Under a robot arm a 16 mm shaft leaves a round boss. The boss must be closed round the shaft, and the same piece is the stop that ends the shaft's upward travel.

- Boss: face 56.6 mm across, bore 38 mm, three M3 threads on a 47 mm circle, reached from below.
- Inside, a turning nut 31 mm across hangs 2 mm below the boss's face. It must not be touched.
- A urethane buffer on the shaft, 32 outside and 15.5 inside, strikes from below with up to 8.6 kN (estimate).
- The shaft slides and turns, and must not rub.
- The piece may reach 6 mm below the boss; more would shorten the stroke.
- Powder dust; 1,000 a year.

The blow comes from below and presses the piece against the boss, so the three screws only carry its weight. Everything is round about the shaft, which makes it a turned part; C45 takes the buffer's pressure, and the surface is blackened.

It is 56 mm across and reaches 5 mm below the boss. A 2 mm spigot, 37.8 mm across, centres it in the boss's bore. Inside, a 33 mm recess leaves 1 mm round the nut and 0.5 mm under it. The shaft's hole is 17 mm, 0.5 mm clear all round: small against dust, but no seal.

The recess leaves a web of 2.5 mm under the nut, and this is the weak place. In shear it sees 8,600 / (π x 33 x 2.5) = 33 MPa, which is low. Its bending under the worst blow has to be tested.

The part in CadQuery (millimetres):

```python
"""Nut cover."""

import cadquery as cq

CLEARANCE = {3: 3.4, 4: 4.5, 5: 5.5, 6: 6.6, 8: 9}

BOSS_BORE = 38
NUT_COVER_T = 5

NUT_COVER_OUTSIDE = [(27, -NUT_COVER_T), (28, 1 - NUT_COVER_T), (28, 0), (BOSS_BORE / 2 - 0.1, 0), (BOSS_BORE / 2 - 0.1, 1.5), (BOSS_BORE / 2 - 0.6, 2)]
NUT_COVER_INSIDE = [(16.5, 2), (16.5, -2.5), (8.5, -2.5), (8.5, -NUT_COVER_T)]

cover = (
    cq.Workplane("XZ")
    .polyline(NUT_COVER_OUTSIDE + NUT_COVER_INSIDE)
    .close()
    .revolve(360, (0, 0), (0, 1))
    .copyWorkplane(cq.Workplane("XY"))
    .polarArray(47 / 2, 0, 360, 3)
    .hole(CLEARANCE[3])
)

result = cover
```
